- Finger guard inside the loop of a toothed belt that links two conveyor rollers and runs both ways.
- Rollers: axes 130 mm apart, 50 mm across. The belt, 15 mm wide, runs in a 17 mm channel between 50 mm shoulders, on toothed rings of 43.4 mm.
- The belt's tooth tips pass 19.6 mm above and below the line between the axes.
- Openings at the nips must stay under 5 mm (EN 619), and nothing may touch belt or rollers.
- Held from one side by two stays with M6 threads, one 9 mm above that line and one 9 mm below, midway between the rollers.
- Goes in after the rollers and belt are fitted; 800 a year.

Whichever way the belt runs, both ends of the loop draw in, one at the upper run and the other at the lower, so the guard has to fill the loop from roller to roller. Its outline follows from the gaps: a 34 mm high bar with a 28 mm radius hollow at each end. That leaves 3 mm to the rollers' shoulders and 2.6 mm to the belt's teeth.

The toothed rings lie deeper, 6.3 mm from the block, but a finger would first have to pass the 3 mm slit at the shoulders. The widest way in is at the block's tips: 4.7 mm across between tip, shoulder and the line of the belt's tooth tips, but 5.2 mm when a gap between two teeth stands there. That misses the 5 mm. The bar must become 36 mm high, which brings the 5.2 mm down to 4.7 mm and still leaves 1.6 mm to the teeth. The tips are rounded by no more than 1 mm, since more would widen the way in.

It is cut by laser from 15 mm aluminium plate, as thick as the belt is wide. Two 6.6 mm holes take the screws, drilled because they are too narrow for a clean laser cut in plate this thick; two, since one would let the block turn into the belt. Tumbling rounds the cut edges.

At 84 mm long it can't drop straight through the 80 mm between the rollers. It goes down edgeways and swings into the loop.

The part in build123d (millimetres):

```python
"""Nip block. Fills a belt's loop from pulley to pulley, so that no finger is drawn in, whichever way it runs."""

import math
from build123d import *

CLEAR = {3: 3.4, 4: 4.5, 5: 5.5, 6: 6.6, 8: 9, 10: 11}  # clearance holes, ISO 273
ROLLER_PITCH = 130
ROLLER_D = 50
BELT_W = 15
NIP_H, NIP_GAP, NIP_TIP, NIP_SCREWS = 34, 3, 1, [(0, -9), (0, 9)]  # a block inside each belt narrows its nips, which EN 619 wants under 5; for that NIP_H must become 36


def ring_of(d, count, start=0):
    return [(d / 2 * math.cos(a), d / 2 * math.sin(a)) for a in (math.radians(start + 360 * k / count) for k in range(count))]


def holes(d, points):
    with Locations(*points):
        Circle(d / 2, mode=Mode.SUBTRACT)


with BuildPart() as nip:
    with BuildSketch() as outline:
        Rectangle(ROLLER_PITCH, NIP_H)
        holes(ROLLER_D + 2 * NIP_GAP, ring_of(ROLLER_PITCH, 2))
        fillet(outline.vertices().filter_by(lambda v: abs(v.Y) > NIP_H / 4), NIP_TIP)
        holes(CLEAR[6], NIP_SCREWS)
    extrude(amount=BELT_W)

result = nip.part
```
